The hand lever of a draw latch, which pulls a box's door onto its seal through a hooked hood.

- Positions are (out from the box wall, toward the door) in mm, from the wall point level with the hood's pin.
- Pivot: a 3 mm pin at (8.7, 11) through two ears of the latch base, 20.6 mm across.
- Hood: turns on a 3 mm pin at (6, 0), with 27.9 mm between its cheeks. Shut, it pulls toward (8, 38) with up to 135 N.
- Base: a plate 26 mm wide, from -25 to 16.5 mm, 3 mm thick (2 mm beside the ears, up to 12.2 mm), on which the lever stops when shut and at 85° open.
- Lock: an M12 cam lock with flats 10.6 mm apart, its head seated at (20, -12). Its cam engages a catch on the base, 9 mm wide and 10.1 mm high, from -23.4 to -18.6 mm.
- One finger shuts it, with 15 N at most, and it stays shut unlocked.
- Shut, it stays within 25 mm of the wall, and a spring on the pivot pushes it open with 50 N mm.
- Rain, -25 to 55 °C. 3,000 a year.

Shut, the hood's pull passes 2.1 mm on the wall side of the pivot, so the seal itself holds the lever down. Less the spring's 50 N mm, this leaves up to (135 × 2.1 - 50) / 39.5 = 6 N at the finger tab, about 39.5 mm from the pivot. Closing is estimated at 7 to 11 N, to be tested.

The lever is a hollow shell, because the ears, the lock's nut and cam and the catch all sit inside it. Die-cast zinc gives this shape in one shot; milling it by the thousand would be slow. The die opens straight out from the wall. Both pin holes are drilled in one jig, so that they line up, and the casting is painted black.

The cheeks are 2 mm thick. The hood's pin loads them with 135 / (2 × 2 × 3) = 11 MPa. The end wall is notched for the catch and rests on the base when shut; the neck's upper corner stops the lever at 85°.

The tab projects 5 mm, with 16.5 mm behind it for a fingertip. Flats in the lock hole keep the barrel from turning with the key.

CAD program (build123d, mm):

```python
"""Latch lever."""

from math import radians, tan
from build123d import *

LATCH_W = 32
NECK_W = 27.6
NECK_DRAFT = 6
LATCH_FACE = 19.5
CROWN_R = 120
TAB_END = -31
CAST_WALL, CAST_R, DRAFT, CORE_DRAFT, SHUT_OFF = 2, 0.7, 1, 2, 3
PIN_HOLE = 3.1
PIN_HEAD = 4.2
LEVER_PIN_L = 25.8
HOOD_PIN, LEVER_PIN = (6, 0), (8.7, 11)  # closed, the hood's pull passes 2.1 inside the lever's pin
HOOD_TOP = 41.5
GRIP_SIDE = [(0.4, -6.5), (0.4, -25), (16.5, -25.9), (16.5, -32), (20, -32), (20, -15.8)]
NECK_SIDE = [(13, 17.1), (6.4, 15.6), (4.2, 13.9), (2.4, 9.5), (2.4, -17), (20, -17), (20, 10.3), (15.5, 11.4), (15.3, 15)]
BASE_W = 26
BASE_T = 3
LEVER_FLOOR, LEVER_STEP = 17.2, 13.3
LEVER_POCKETS = [  # in grip and neck, and over the base and its catch
    ([(0, -23.3), (LEVER_FLOOR, -22.7), (LEVER_FLOOR, -16.7), (0, -8.5)], LATCH_W - 2 * CAST_WALL, CORE_DRAFT),
    ([(0, -20), (LEVER_FLOOR, -20), (LEVER_FLOOR, 8.8), (LEVER_STEP, 9.6), (LEVER_STEP, 20), (0, 20)],
     NECK_W - 2 * CAST_WALL, NECK_DRAFT),
    ([(0, -28), (BASE_T, -28), (BASE_T, -20), (2.4, -16), (2.4, 0), (0, 0)], BASE_W + 0.6, CORE_DRAFT),
    ([(0, -28), (10.6, -28), (10.6, -22), (0, -22)], 10, CORE_DRAFT)]
LOCK_Z, LOCK_SEAT, LOCK_THREAD, LOCK_FLATS = -12, 20, 12, 10.6  # thread and flats
UP = (Align.CENTER, Align.CENTER, Align.MIN)
DOWN = (Align.CENTER, Align.CENTER, Align.MAX)


def drafted(side, width, draft=DRAFT):
    """A block with the side outline (x, z), so wide at x = 0, whose flanks close in along x."""
    reach = LATCH_FACE + 5
    with BuildPart() as block:
        with BuildSketch(Plane.XZ):
            add(side) if isinstance(side, Sketch) else Polygon(*side, align=None)
        extrude(amount=width, both=True)
        with BuildSketch():
            tip = width / 2 - reach * tan(radians(draft))
            Polygon((0, -width / 2), (reach, -tip), (reach, tip), (0, width / 2), align=None)
        extrude(amount=2 * HOOD_TOP, both=True, mode=Mode.INTERSECT)
    return block.part


def riveted_pin(d, length, head=PIN_HEAD):
    """A pin along y whose ends are spread into countersinks."""
    with BuildPart() as pin:
        Cylinder(d / 2, length, rotation=(90, 0, 0))
        with Locations([Rot(X=angle) * Pos(Z=length / 2) for angle in (-90, 90)]):
            Cone(d / 2, head / 2, (head - d) / 2, align=DOWN)
    return pin.part


def pin_hole(at, sunk_for=0):
    """A hole through both cheeks; sunk_for: the length of the pin that is riveted into it."""
    with Locations((at[0], 0, at[1])):
        Cylinder(PIN_HOLE / 2, 2 * LATCH_W, rotation=(90, 0, 0), mode=Mode.SUBTRACT)
    if sunk_for:
        add(Pos(at[0], 0, at[1]) * riveted_pin(PIN_HOLE, sunk_for + 1, PIN_HEAD + 1), mode=Mode.SUBTRACT)


def lever_outside():
    with BuildPart() as lever:
        add(drafted(GRIP_SIDE, LATCH_W))
        add(drafted(NECK_SIDE, NECK_W, NECK_DRAFT))
        with Locations(Pos(0, 0, TAB_END + CROWN_R) * Rot(Y=90) * Rot(Z=180)):  # the finger tab ends in an arc
            Cone(CROWN_R + 1, CROWN_R, LOCK_SEAT, align=UP, mode=Mode.INTERSECT)
        with Locations((LATCH_FACE - CROWN_R, 0)):
            Cylinder(CROWN_R, 2 * HOOD_TOP, rotation=(0, 0, 180), mode=Mode.INTERSECT)
        fillet(lever.faces().filter_by(GeomType.CYLINDER).edges(), CAST_R)
        with Locations(Pos(LOCK_SEAT, 0, LOCK_Z) * Rot(Y=90)):
            Cone(9.9, 9.3, CAST_WALL, align=DOWN)
    return lever.part


drilled = True

with BuildPart() as lever:
    add(lever_outside())
    for pocket in LEVER_POCKETS:
        add(drafted(*pocket), mode=Mode.SUBTRACT)
    fillet(lever.faces().filter_by(Axis.X).sort_by(SortBy.AREA)[-1].edges(), CAST_R)
    with BuildSketch(Plane.YZ.offset(LOCK_SEAT)):  # the flats keep the lock from turning
        with Locations((0, LOCK_Z)):
            Circle(LOCK_THREAD / 2 + 0.25)
            Rectangle(LOCK_FLATS + 0.5, 2 * LOCK_THREAD, mode=Mode.INTERSECT)
    extrude(amount=LEVER_FLOOR - LOCK_SEAT, taper=SHUT_OFF, mode=Mode.SUBTRACT)
    if drilled:
        pin_hole(LEVER_PIN, LEVER_PIN_L)
        pin_hole(HOOD_PIN)

result = lever.part
```
